The double lock of a handcuff needs a slider that blocks the pawl when set. Coordinates are from the bow's pivot, y toward the chain; the slider moves along x.

- Room: ceiling y = 75.0, end walls x = -17.5 and 19.2, cheeks 4.3 mm apart.
- A push pin at y = 73.2 has a 3.0 mm head, 0.8 mm thick, against the right wall. It drives the slider 2.8 mm to the left.
- The pawl's lug, x = -11.8 to -9, tops out at y = 71.0. Free, it must rise 2.2 mm; set, hardly at all. The pawl's hub also reaches y = 71.0, from x = 11.9 to 18.7.
- A spring hump of 1.5 mm radius, its crest at (-1.6, 73.0), presses up with about 3 N. It must hold either setting; its leg, to the right, bows upward when squeezed.
- A key at (-16.4, 68.1), reach 3.5 mm, pushes the slider back.

Make 100,000 a year, for outdoor use with light oil.

Everything the slider does happens in one plane, so it is a single outline, 4 mm thick, pressed from powder and sintered. Its back is only 1.75 mm wide, too narrow to blank cleanly at that thickness. It is hardened to 40 HRC, phosphated and oiled.

At the key end a tab hangs to y = 70.7, 0.9 mm inside the bit's reach. When set, a land at y = 71.25 stands 0.25 mm over the pawl's lug; when free, the lug rises beside it to the 73.2 mm underside.

The hump sits in a notch of its own radius. To change setting it must pass a ridge about 0.65 mm lower. Beyond the ridge the underside is open, which leaves room for the spring's leg. A foot at the right end covers the push pin's head. The left wall ends the travel. Only the detent holds the slider, so a hard knock along it can shift it.

The part in CadQuery (millimetres):

```python
"""Lock bar. Drawn where it lies in the case with the double lock off."""

import math
import cadquery as cq

LOCK_T = 4  # bow, pawl and bar
ROOM_X, ROOM_TOP = 19.2, 75
LUG_TOP = 71
SEAT_X = (-4.2, 11.9)
SEAT_Y = 68.7
BAR_X, BAR_UNDER, BAR_TRAVEL = -14.7, 73.2, 2.8  # key end with the double lock off
TAB_W, TAB_Y = 2.2, 70.7  # the key's bit pushes here, nearly along the bar
LAND_X, LAND_GAP = (-8.2, -6.3), 0.25  # double-locked, the land stands this far over the lug
PAD_Y = 72.3  # the detent's notch lies in this face
BAR_ROUND = 0.3
FOOT_X, FOOT_Y = 16.4, 71.6
PUSH_HEAD_H = 0.8
SPRING_T = 0.3
SPRING_R = 1.3
HUMP_R = 1.2
HUMP_ANGLE = 45
HUMP_FLAT = 0.4
SPRING_LEG = 9.5
SPRING_AT = (SEAT_X[1] - 0.2 - SPRING_R - SPRING_T, SEAT_Y + SPRING_T + SPRING_R)
HUMP_RUN = (2 * HUMP_R + SPRING_T) * math.sin(math.radians(HUMP_ANGLE)) + HUMP_FLAT * math.cos(math.radians(HUMP_ANGLE))
HUMP_RISE = (2 * HUMP_R + SPRING_T) * (1 - math.cos(math.radians(HUMP_ANGLE))) + HUMP_FLAT * math.sin(math.radians(HUMP_ANGLE))
HUMP_AT = (SPRING_AT[0] - SPRING_LEG - HUMP_RUN, SPRING_AT[1] + SPRING_R + HUMP_RISE - HUMP_R)  # centre of its curve


end, top, land = ROOM_X - PUSH_HEAD_H, ROOM_TOP - 0.05, LUG_TOP + LAND_GAP
x, peak = HUMP_AT[0], HUMP_AT[1] + (HUMP_R + SPRING_T) * math.sqrt(2)  # the detent: a square notch for the hump, and a ridge
notches = [(x, peak), (x + BAR_TRAVEL - (peak - BAR_UNDER), BAR_UNDER)]  # behind the ridge the bar is open, as the squeezed spring's leg bows up there


def in_notch(edge):
    """Tells whether an upright edge stands on one of the notches' corners."""
    center = edge.Center()
    return any(math.dist((center.x, center.y), notch) < 0.01 for notch in notches)


bar = (
    cq.Workplane("XY")
    .polyline([
        (BAR_X, top), (BAR_X, TAB_Y), (BAR_X + TAB_W, TAB_Y), (BAR_X + TAB_W, BAR_UNDER),
        (LAND_X[0], BAR_UNDER), (LAND_X[0], land), (LAND_X[1], land), (LAND_X[1], PAD_Y),
        (x - (peak - PAD_Y), PAD_Y), notches[0], (x + BAR_TRAVEL / 2, peak - BAR_TRAVEL / 2), notches[1],
        (FOOT_X, BAR_UNDER), (FOOT_X, FOOT_Y), (end, FOOT_Y), (end, top),
    ])
    .close()
    .extrude(LOCK_T)
)
bar = bar.edges("|Z").filter(lambda edge: not in_notch(edge)).fillet(BAR_ROUND)
bar = bar.edges("|Z").filter(in_notch).fillet(HUMP_R + SPRING_T)

result = bar
```
